The sheet-metal air box round a motor has an opening in its flat top, 92 wide and reaching 60 forward from the rear edge, which only shorter motors use for their connector; on this one it must be closed so that cooling air does not escape there. Four M4 nuts sit under the top, 54.5 either side of the middle and 10 and 70 forward of the rear edge, the cover may have to come off again, and a tab of the neighbouring cover passes 6.5 above the top. Mist and chips fall on it, and 400 a year are needed.

A flat plate does this, with no bend and no seal, since only the fan's slight pressure acts on it. It is laser-cut from DC01, tumbled and powder-coated.

At 120 by 76 it overlaps the opening by 14 at each side and 16 in front, and ends level with the box at the rear. The overlap carries the screws: they sit 5.5 from the side edges, 6 from the front one and 10 from the rear one, all on solid sheet beside or ahead of the opening. Holes of 4.5 take up the scatter of the nuts.

The thickness is 1.5. With a 0.8 washer and a 4 mm screw head the stack would come to 6.3, which would leave 0.2 under the neighbouring tab in bare metal. The powder coat takes more than that: at 0.06 to 0.1 a layer, the four layers on the box, both faces of the plate and the tab come to 0.24 to 0.4, so such heads would touch the tab. The four screws are therefore M4 button heads, 2.2 high: the stack comes to 4.5, which leaves 2 in bare metal and at least 1.6 after coating. The tab lies over the rear screw on its side and the edge of the front one, so the neighbouring cover has to come off before the plate can. The corners are rounded to 1 mm.

CAD program (build123d, mm):

```python
"""Top plate. x is measured from the middle of the opening; y runs to the rear, from 75 ahead of the box's rear edge; z = 0 is the underside."""

from math import hypot
from build123d import *

SHEET = 1.5
SHROUD_L = 150
TOP_PLATE_W, TOP_PLATE_L, TOP_SCREW_X, TOP_SCREW_Y = 120, 76, 54.5, (5, 65)
CLEAR = {2: 2.4, 2.5: 2.9, 3: 3.4, 4: 4.5, 5: 5.5, 6: 6.6}


def corners(w, h):
    return [(sx * w / 2, sy * h / 2) for sx, sy in ((1, 1), (-1, 1), (-1, -1), (1, -1))]


def outline(points, plane=Plane.XY):
    """A polygon in which a third number is a radius at that corner."""
    with BuildSketch() as sketch:
        with BuildLine():
            Polyline(*[p[:2] for p in points], close=True)
        make_face()
        for r in {p[2] for p in points if len(p) > 2}:
            spots = [p[:2] for p in points if p[2:] == (r,)]
            fillet([v for v in sketch.vertices() if any(hypot(v.X - x, v.Y - y) < 1e-4 for x, y in spots)], r)
    return plane * sketch.sketch.face()


def rounded(w, h, r, centre=(0, 0)):
    return outline([(centre[0] + x, centre[1] + y, r) for x, y in corners(w, h)])


HALF = SHROUD_L / 2
TOP_SCREW_SPOTS = [(x, y) for x in (-TOP_SCREW_X, TOP_SCREW_X) for y in TOP_SCREW_Y]
shape = rounded(TOP_PLATE_W, TOP_PLATE_L, 1, (0, HALF - TOP_PLATE_L / 2))
holes = [(CLEAR[4], TOP_SCREW_SPOTS)]  # for M4 button heads, which clear the neighbouring cover's tab
t = SHEET

with BuildPart() as part:
    with BuildSketch():
        add(shape)
        for d, spots in holes:
            with Locations(*spots):
                Circle(d / 2, mode=Mode.SUBTRACT)
    extrude(amount=t)

result = part.part
```
